Inner end of a drone's folding arm. Datum: centre of the fixed butt face; x runs out along the arm, y sideways, z up.
- Carries a 45 × 1.5 mm aluminium tube; power leads run through it from a 28 mm hole in the butt face.
- Turns between plates at z = ±28, on a 12 mm upright sleeve at x 14, y 34. Bushes: 14 mm outside, 12 long, with 1 mm flanges.
- Latch: a 6 mm rod along x at y −43 swings in from the side. Its cam presses a 1.5 mm steel plate toward the butt face with 630 N; the plate has M3 screws at z ±14.
- Second lock: a sprung 6 mm plunger at x 28, y −22.5 reaches 5 mm below the upper plate and must engage by itself.
- Load: 230 N of lift at x 540.
- Half the arms fold left, half right. 12,000 a year in all.

Lift gives 230 N × 526 mm = 121 N m at the pivot. I put the bushes in two ears as far apart as the plates allow. With 44 mm between their centres each takes 2.8 kN. The ears are 11 mm thick, and a gusset ties each to the collar's mouth.

The shape suits die casting in A380. Machining is left to the tube's bore, the ears' faces, the bush holes and the threads. Facing the ears leaves 0.3 mm of end float in all.

The collar is 53 mm across and holds 46 mm of tube in a 45.1 mm bore, ready for bonding, with two M5 threads for screws. A shoulder stops the tube and leaves the leads about 42 mm.

A 7 mm flange carries the latch's plate. Its slot is open at the side for the rod, and a lip stops the rod from swinging out while the cam is shut. A ramped rib lifts the plunger, which then drops behind it. Ears and rib are the same above and below, so the casting turns over to serve either hand.

The part in CadQuery (millimetres):

```python
"""Arm root."""

from math import radians, tan
import cadquery as cq

SIDES = (1, -1)
CORE_DRAFT = 2
DECK_GAP = 56
PIVOT, EAR_R, EAR_T, EAR_WEB = (14, 34), 14, 11, 6
GUSSET_YS, GUSSET_R = (21, 16), 10  # the gusset's edge at the ear and at the collar's mouth, and its blend into the ear
BUSH_D = 14
BUSH_FLANGE = 1
END_FLOAT = 0.3
EAR_FACE = (DECK_GAP - END_FLOAT) / 2 - BUSH_FLANGE
COLLAR_D, COLLAR_LENGTH, FLANGE_T, ROOT_BORE, ROOT_SHOULDER = 53, 50, 7, 45.1, 4
ROOT_SCREW_X, ROOT_SCREW_TURNS, ROOT_LAND = 38, (55, 235), 28.4
LATCH_POST = (-16, -43)
CAM_W = 20
WEAR_PLATE, WEAR_SCREW, ROD_SLOT = (15, 37, 1.5), 14, 7
LATCH_LIP = (2.4, 1.5)  # wide, and high over the wear plate: the rod cannot swing out while the cam is shut
LOCK_AT = (28, -22.5)
LOCK_PIN = 6
LOCK_STROKE = 5
LOCK_PLAY = 0.3
LOCK_RAMP = 9
TUBE_D = 45
TUBE_WALL = 1.5


def lean(height, draft):
    return abs(height) * tan(radians(draft))


def outline(points, r=0):
    sketch = cq.Sketch().polygon([*points, points[0]])
    return sketch.vertices().fillet(r) if r else sketch


def turned(points):
    """A solid of revolution about x from (x, radius) points."""
    return cq.Workplane("XY").polyline(points).close().revolve(360, (0, 0, 0), (1, 0, 0))


def peg(d, x0, x1, draft=0, at=(0, 0)):
    """A round boss or core pin along x, d across at x0 and narrowing toward x1."""
    return turned([(x0, 0), (x0, d / 2), (x1, d / 2 - lean(x1 - x0, draft)), (x1, 0)]).translate((0, *at))


def drafted(sketch, x0, x1, draft=0, at=(0, 0)):
    """A sketch across x at x0, narrowing toward x1."""
    return cq.Workplane("YZ", origin=(x0, *at)).placeSketch(sketch).extrude(x1 - x0, taper=draft)


def pad(size, r, x0, x1, draft=0, at=(0, 0)):
    """A block with round corners, of that size at x0 and narrowing toward x1."""
    return drafted(cq.Sketch().rect(*size).vertices().fillet(r), x0, x1, draft, at)


def root_ear():
    """The upper pivot ear, whose web runs on as a gusset to the collar's mouth."""
    (x, y), jaw, web = PIVOT, 2 * (EAR_FACE - EAR_T + lean(40, CORE_DRAFT)), EAR_FACE - EAR_T + EAR_WEB
    ear = (
        cq.Workplane("XY", origin=(0, 0, 15))
        .moveTo(0, 10)
        .lineTo(COLLAR_LENGTH, 11)
        .lineTo(COLLAR_LENGTH, GUSSET_YS[1])
        .lineTo(x + EAR_R, GUSSET_YS[0])
        .lineTo(x + EAR_R, y)
        .tangentArcPoint((x, y + EAR_R), relative=False)
        .lineTo(0, y + EAR_R + 0.4)
        .close()
        .extrude(EAR_FACE - 15)
        .edges(cq.selectors.NearestToPointSelector((x + EAR_R, GUSSET_YS[0], (15 + EAR_FACE) / 2)))
        .fillet(GUSSET_R)
    )
    over_web = drafted(outline([(5, web), (y + EAR_R, web), (y + EAR_R, web + 12), (5, web + 12)]), COLLAR_LENGTH, 0, 1)
    slope = cq.Plane(origin=(x + 7.5, y - 7.5, EAR_FACE), normal=(1, -1, 1.2))
    return (
        ear.cut(pad((60, jaw), 2, 40, 0, CORE_DRAFT, (49.2, 0)))
        .cut(drafted(outline([(5, web), (y - 14, web), (y - 4, web + 12), (5, web + 12)], 3), COLLAR_LENGTH, 0, 1))
        .cut(over_web.intersect(cq.Workplane(slope).rect(300, 300).extrude(150)))
    )


def butt_cores():
    """Pins from the butt face, which thin the ears' corners and the foot of the lock's rib."""
    places = [(PIVOT[1] + a * 9.5, b * (EAR_FACE - EAR_T / 2)) for a in SIDES for b in SIDES]
    places += [(LOCK_AT[1], s * 16) for s in SIDES]
    return [peg(4, 0, 6.5, 4, at) for at in places]


def lock_ramp(side):
    """The room above the slope that lifts the lock's plunger as the arm is spread."""
    foot = DECK_GAP / 2 - LOCK_STROKE - 0.5
    return (
        cq.Workplane("XZ", origin=(0, LOCK_AT[1], 0))
        .polyline([(0, side * foot), (LOCK_RAMP, side * EAR_FACE), (LOCK_RAMP, side * 32), (0, side * 33)])
        .close()
        .extrude(LOCK_PIN / 2 + 1, both=True)
    )


def root_casting():
    r, rod, lip = COLLAR_D / 2, LATCH_POST[1], LATCH_POST[1] - (WEAR_PLATE[0] + LATCH_LIP[0]) / 2 - 0.1
    edge, half = lip - LATCH_LIP[0] / 2 - 0.6, WEAR_PLATE[1] / 2 + 0.5
    rib = [(7, 18.5), (LOCK_PIN / 2, 22.5), (LOCK_PIN / 2, EAR_FACE), (-LOCK_PIN / 2, EAR_FACE)]
    rib += [(y, -z) for y, z in reversed(rib)]

    body = peg(COLLAR_D, 0, COLLAR_LENGTH, 1)
    body = body.union(drafted(outline([(-8, 3 - r), (-8, r - 3), (edge, half), (edge, -half)], 3), 0, FLANGE_T, CORE_DRAFT))
    body = body.union(pad((LATCH_LIP[0], CAM_W + 6), 0.8, FLANGE_T, FLANGE_T + WEAR_PLATE[2] + LATCH_LIP[1], 3, (lip, 0)))
    for turn in ROOT_SCREW_TURNS:  # lands for the root screws
        land = pad((10, 8), 1, 0, COLLAR_LENGTH, 1, (0, ROOT_LAND - 4))
        body = body.union(land.rotate((0, 0, 0), (1, 0, 0), turn))
    # the lock's rib, on both sides as the root serves either hand
    body = body.union(drafted(outline(rib), 0, LOCK_AT[0] - LOCK_PIN / 2 - LOCK_PLAY, 1, (LOCK_AT[1], 0)))
    for s in SIDES:
        body = body.cut(lock_ramp(s))
    ear = root_ear()
    body = body.union(ear).union(ear.mirror("XY"))
    for core in butt_cores():
        body = body.cut(core)
    body = body.cut(pad((20, ROD_SLOT + 0.6), 3.4, FLANGE_T + 4, 0, 3, (rod - 6, 0)))  # the latch rod's slot
    return body.cut(peg(TUBE_D - 2 * TUBE_WALL + 2 * lean(COLLAR_LENGTH - ROOT_SHOULDER, 1.4), COLLAR_LENGTH, 0, 1.4))


r = ROOT_BORE / 2
bore = turned([(ROOT_SHOULDER, 0), (ROOT_SHOULDER, r), (COLLAR_LENGTH - 0.5, r), (COLLAR_LENGTH, r + 0.5), (COLLAR_LENGTH, 0)])
pivot_hole = cq.Workplane("XY").center(*PIVOT).circle(BUSH_D / 2).extrude(DECK_GAP / 2, both=True)
root_screws = (
    cq.Workplane("XY")
    .circle(5 / 2)
    .extrude(ROOT_LAND, both=True)
    .rotate((0, 0, 0), (1, 0, 0), ROOT_SCREW_TURNS[0])
    .translate((ROOT_SCREW_X, 0, 0))
)

result = root_casting().cut(bore).cut(pivot_hole).cut(root_screws)
for s in SIDES:
    result = result.cut(peg(3, 0, FLANGE_T, at=(LATCH_POST[1], s * WEAR_SCREW)))
```
